- Carries a gripper finger's rubber pad. Customers swap it for their own, with one key.
- It stands on a flat seat. Datum: the seat's M3 thread, 6.5 mm deep. The seat reaches 8.5 mm from it toward the grip, 6.5 mm away from it, and 7 mm to each side.
- Two 3 mm dowels stand 4 mm out of the seat, 5.5 mm from the datum toward the grip and 4 mm to each side.
- The pad's back must lie 9.9 mm from the datum, square to the seat.
- Pressure on the pad: under 0.15 MPa at the normal 80 N, so that soft parts aren't marked.
- Worst load: 280 N against the pad, anywhere up to its top edge.
- One per finger, two fingers: 800 a year. Parts may be oily.

A pad pressure under 0.15 MPa at 80 N asks for more than 530 mm². The plate is 22 mm wide and 37.5 mm high with a crowned top, about 800 mm², so the pressure is 0.1 MPa.

Behind the plate a block, 14 mm wide like the seat, rises 15 mm and slopes down to the back. Above it the plate stands alone. With 280 N on the top edge, 22.5 mm up, its 4.5 mm thickness sees 280 × 22.5/74 = 85 MPa, well within 6061.

One M3 screw goes in from above, its head sunk in the block 4.5 mm over the seat, so an M3 × 10 gets 5.5 mm of thread. The dowels set the pad square. One enters a round hole, the other a slot along the line between them, so small errors in their spacing don't matter. The block's flanks are plain: nothing in the gripper would use a groove there, and a plain end mill couldn't reach it from the back.

It is milled from the back, faced on the pad's side and drilled from both ends.

The model, in CadQuery:

```python
"""Fingertip. Stands on its seat at z = 0, and grips toward -X. The origin is over the finger's last joint; the datum, the seat's M3 thread, is at x = 4."""

import math
import cadquery as cq


def polar(start, length, angle):
    return start[0] + length * math.cos(math.radians(angle)), start[1] + length * math.sin(math.radians(angle))


OPENING = 117
ROOT = (15, 162)
LEAN = 39.5  # degrees that the finger's links lean from upright, at that opening
GUIDE_L = 80
TIP_JOINT = polar(ROOT, GUIDE_L, 90 - LEAN)
CLEAR = {3: 3.4, 4: 4.5, 6: 6.6}
COUNTERBORE = {3: 6.2, 4: 8, 6: 11}  # each leaves the head more play than the hole leaves the shank
LEAD_IN = 0.3
PIN_UNDER = 0.02
DOWEL_D = 3
DOWEL_DEPTH = 5
CORE_Y = 7
CARRIER_BACK = 10.5
PAD_T, TIP_T, TIP_W, TIP_L, TIP_R = 1.5, 4.5, 22, 37.5, 3.5
CROWN_R, CROWN_SLOPE = 22, 20
CROWN_PEAK = TIP_L + CROWN_R / math.cos(math.radians(CROWN_SLOPE)) - CROWN_R
CROWN_EDGE = CROWN_PEAK - TIP_W / 2 * math.tan(math.radians(CROWN_SLOPE))
TIP_FACE = round(OPENING / 2 + PAD_T - TIP_JOINT[0], 1)
TIP_BLOCK_H, TIP_BLOCK_SLOPE = 15, 30
TIP_SCREW_X, TIP_SCREW_SEAT = 4, 4.5
TIP_DOWELS = [(-1.5, y) for y in (-4, 4)]  # x, y; they set the pad square, and in the fingertip the second lies in a slot
DOWEL_SLOT = 1


def blind(d, depth, lead_in=LEAD_IN):
    """A hole up from z = 0 that ends in the drill's point."""
    return (
        cq.Workplane("XZ")
        .polyline([(0, 0), (d / 2 + lead_in, 0), (d / 2, lead_in), (d / 2, depth), (0, depth + 0.3 * d)])
        .close()
        .revolve(360, (0, 0), (0, 1))
    )


back = TIP_FACE + TIP_T
fall = (CARRIER_BACK - back) * math.tan(math.radians(TIP_BLOCK_SLOPE))

plate = (
    cq.Workplane("YZ")
    .workplane(offset=TIP_FACE)
    .polyline([
        (TIP_W / 2, 0),
        (TIP_W / 2, CROWN_EDGE),
        (0, CROWN_PEAK),
        (-TIP_W / 2, CROWN_EDGE),
        (-TIP_W / 2, 0),
    ])
    .close()
    .extrude(TIP_T)
    .edges("|X").edges(">>Z[-2]").fillet(TIP_R)
    .edges("|X").edges(">Z").fillet(CROWN_R)
)

block = (
    cq.Workplane("XZ")
    .polyline([(back, 0), (CARRIER_BACK, 0), (CARRIER_BACK, TIP_BLOCK_H - fall), (back, TIP_BLOCK_H)])
    .close()
    .extrude(CORE_Y, both=True)
)

slot = (
    cq.Workplane("XY")
    .pushPoints([TIP_DOWELS[1]])
    .slot2D(DOWEL_SLOT + DOWEL_D + PIN_UNDER, DOWEL_D + PIN_UNDER, 90)
    .extrude(DOWEL_DEPTH)
)

tip = (
    plate.union(block)
    .copyWorkplane(cq.Workplane("XY", origin=(0, 0, TIP_BLOCK_H)))
    .pushPoints([(TIP_SCREW_X, 0)])
    .cboreHole(CLEAR[3], COUNTERBORE[3], TIP_BLOCK_H - TIP_SCREW_SEAT)
    .cut(blind(DOWEL_D + PIN_UNDER, DOWEL_DEPTH).translate((*TIP_DOWELS[0], 0)))
    .cut(slot)
)

result = tip
```
